A vacuum viewport needs a carrier between its glass and its stainless flange, so that the flange's growth doesn't reach the glass. Heights are in mm from the top edge of the flange's lip, with the vacuum above.

1. Make 200 a year.
2. Flange: bore 160 H7, down to a ledge at 20.8 below the datum that is open inside 148. The lip round the bore is 1 thick and 12 tall. The carrier joins its top edge vacuum-tight, level within 0.15. The flange grows 17 ppm/K.
3. Glass: a Corning 7056 disc, 143.8 × 10, 5.15 ppm/K, joined vacuum-tight from below with its vacuum face 1.3 below the datum. Leave a view of at least 120.
4. Air pushes upward with 1,650 N on the glass, 2.0 kN in all.
5. It is baked at 300 °C about 50 times.
6. Nothing may rise more than 1.2 above the datum.

Kovar expands at nearly the glass's rate, and glass wets its oxide, so the disc can be fused to it with little strain. The flange still outgrows it by about 0.53 mm across the joint at 300 °C, and the carrier has to bend to absorb that. A straight wall is too short in this height. I fold it: an outer wall, a trough 5.8 mm wide, and a free inner wall round the glass.

The inner wall forms a 144 mm cup and ends in an inturned rim with a 136 mm opening. The rim is above the glass, so air pressure pushes the disc onto it.

The form suits deep drawing and reverse drawing from 1 mm sheet, with 2.5 mm inside bends. Drawn size is too loose for the bore, so the mouth is flared and then turned to 159.98 mm over 6.2 mm. This centres it and leaves an edge of 0.69 mm to weld to the lip. Below that it tapers to 159.6 mm, free of the bore.

CAD program (CadQuery, mm):

```python
"""Sleeve."""

import cadquery as cq

FLOOR_DEPTH = 1.2
SEAT_D = 160
LEDGE_DEPTH = 22  # sets the sleeve's edge level with the lip
VIEW_D = 136
WALL = 1
BEND_R = 2.5
CUP_D = 144  # takes the window behind the rim
SLEEVE_D = 159.6  # clear of the seat below the flare
SLEEVE_H = LEDGE_DEPTH - FLOOR_DEPTH
FLARE_D = 160.6  # the mouth before it is turned
FLARE_H = 10
WELD_PLAY = 0.02  # 0.1 at the limits of both pieces
WELD_D = SEAT_D - WELD_PLAY
GLASS_DEPTH = 2.5
GLASS_SEAT = GLASS_DEPTH - FLOOR_DEPTH


def drawn_sleeve():
    """A reverse-drawn ring: flared outer wall, trough, free inner wall, and an inturned rim that backs the glass."""
    mouth, outer, inner, view = FLARE_D / 2, SLEEVE_D / 2, CUP_D / 2, VIEW_D / 2
    outside_r = BEND_R + WALL
    return (
        cq.Workplane("XZ")
        .moveTo(view, -GLASS_SEAT)
        .lineTo(inner - BEND_R, -GLASS_SEAT)
        .tangentArcPoint((inner, -GLASS_SEAT - BEND_R), relative=False)
        .lineTo(inner, outside_r - SLEEVE_H)
        .tangentArcPoint((inner + outside_r, -SLEEVE_H), relative=False)
        .lineTo(outer - outside_r, -SLEEVE_H)
        .tangentArcPoint((outer, outside_r - SLEEVE_H), relative=False)
        .lineTo(outer, -FLARE_H)
        .lineTo(mouth, 0)
        .lineTo(mouth - WALL, 0)
        .lineTo(outer - WALL, -FLARE_H)
        .lineTo(outer - WALL, outside_r - SLEEVE_H)
        .tangentArcPoint((outer - outside_r, WALL - SLEEVE_H), relative=False)
        .lineTo(inner + outside_r, WALL - SLEEVE_H)
        .tangentArcPoint((inner + WALL, outside_r - SLEEVE_H), relative=False)
        .lineTo(inner + WALL, -GLASS_SEAT - BEND_R)
        .tangentArcPoint((inner - BEND_R, WALL - GLASS_SEAT), relative=False)
        .lineTo(view, WALL - GLASS_SEAT)
        .close()
        .revolve(360, (0, 0, 0), (0, 1, 0))
    )


# The mouth is turned to a band that centres it in the weld lip
band = cq.Workplane("XY").circle(WELD_D / 2).extrude(-SLEEVE_H)

result = drawn_sleeve().intersect(band)
```
